Inside a drone's battery, four stacked cells (25.6 mm high, up to 17.6 V) face a circuit board 48 wide and 25 high, 4.15 mm away. Your piece stands between them and keeps bare metal apart.

Measure x from the middle and z from the case floor. Tabs leave the cells at x = ±12. Links join cells 1–2 and 3–4 at x = 12, and cells 2–3 at x = −12. Two 5 mm straps start at x = −12 on cells 1 and 4 and reach the board at (0, 11.8) and (−20.2, 9.2). Tap wires arrive at x = 15, 18 and 21, z = 21.5; two thermistor leads near (−1.7, 22.6). All links and straps lie within 1.8 mm of the cells. The case is 51.8 mm wide inside at its floor. 100,000 a year.

A short here could start a fire, so the material is flame-retardant PC-ABS, injection moulded in a plain two-part mould.

The base is a 1 mm wall, 51.2 × 25 mm, which fills the case's width and screens the cells from the board's solder points. On the cell side, six ribs 1 mm thick and 1.8 mm high form lanes. They fence in the middle link at x = −12 and keep the first strap off the link at x = 12.

Only four windows go through the wall: 5.4 mm wide for each strap, 9.6 mm for the three taps together, and 4.4 mm for the thermistor. All are 2.8 mm high.

On the other side, two upright ribs 1.25 mm high hold the board off the wall, which leaves room for its pins.

The model, in CadQuery:

```python
"""Tab holder. Stands between the cells' tabs and the pack board's pins.
Drawn where it sits in the drone: the case floor is at z = 117.6, the cells end at y = 30.55 and the board begins at y = 34.7.
The pads are listed in the board's own x, which runs opposite to the model's."""

import math
import cadquery as cq

THIN = 1.2  # the battery case's floor
PACK_BOARD, PACK_BOARD_Y = (48, 25, 1.2), 34.7
CELL_PADS = [(0, 11.8), (-21, 21.5), (-18, 21.5), (-15, 21.5), (20.2, 9.2)]  # from the lowest cell's minus to the highest cell's plus
THERMISTOR_PADS = [(0.6, 22.6), (2.8, 22.6)]
CASE_Z = 116.4
CELL = (50, 98, 6.4)
CELL_Y = -18.45
HOLDER_Y = (32.4, 33.4)
HOLDER_HALF = 25.6
DRAFT = 1


def tan(a):
    return math.tan(math.radians(a))


CELL_FLOOR, CELL_END = CASE_Z + THIN, CELL_Y + CELL[1] / 2

(front, back), (low, *taps, high) = HOLDER_Y, CELL_PADS
lanes = [(-16.1, -16.1, 0.6, 18.1), (-16.1, -6, 7.4, 7.4), (-16.1, -6, 18.1, 18.1), (-6, -6, 7.4, 13), (6, 6, 0.6, 12.8), (6, 16, 12.8, 12.8)]
ways = [(low, 2.7), (high, 2.7), (taps[1], 4.8), ([sum(v) / 2 for v in zip(*THERMISTOR_PADS)], 2.2)]

# plate
part = (
    cq.Workplane("XZ", origin=(0, back, CELL_FLOOR))
    .center(0, PACK_BOARD[1] / 2)
    .rect(2 * HOLDER_HALF, PACK_BOARD[1])
    .extrude(back - front)
    .edges("|Y")
    .fillet(1)
)

# ribs towards the cells, 1 wide at their tips
depth = front - CELL_END - 0.05
width = 1 + 2 * depth * tan(DRAFT)
for x0, x1, z0, z1 in lanes:
    part = part.union(
        cq.Workplane("XZ", origin=(0, front, CELL_FLOOR))
        .center((x0 + x1) / 2, (z0 + z1) / 2)
        .rect(x1 - x0 + width, z1 - z0 + width)
        .extrude(depth, taper=DRAFT)
    )

# a rib towards the board on each side
depth = PACK_BOARD_Y - 0.05 - back
spread = 2 * depth * tan(DRAFT)
part = part.union(
    cq.Workplane("ZX", origin=(0, back, CELL_FLOOR))
    .pushPoints([(PACK_BOARD[1] / 2, -11.5), (PACK_BOARD[1] / 2, 11.5)])
    .rect(PACK_BOARD[1] - 2 + spread, 1 + spread)
    .extrude(depth, taper=DRAFT)
)

# openings for the tabs and the thermistor
for (x, z), half in ways:
    part = part.cut(
        cq.Workplane("XZ", origin=(0, back, CELL_FLOOR))
        .center(-x, z)
        .rect(2 * half, 2.8)
        .extrude(back - front)
        .edges("|Y")
        .fillet(0.6)
    )

result = part
```
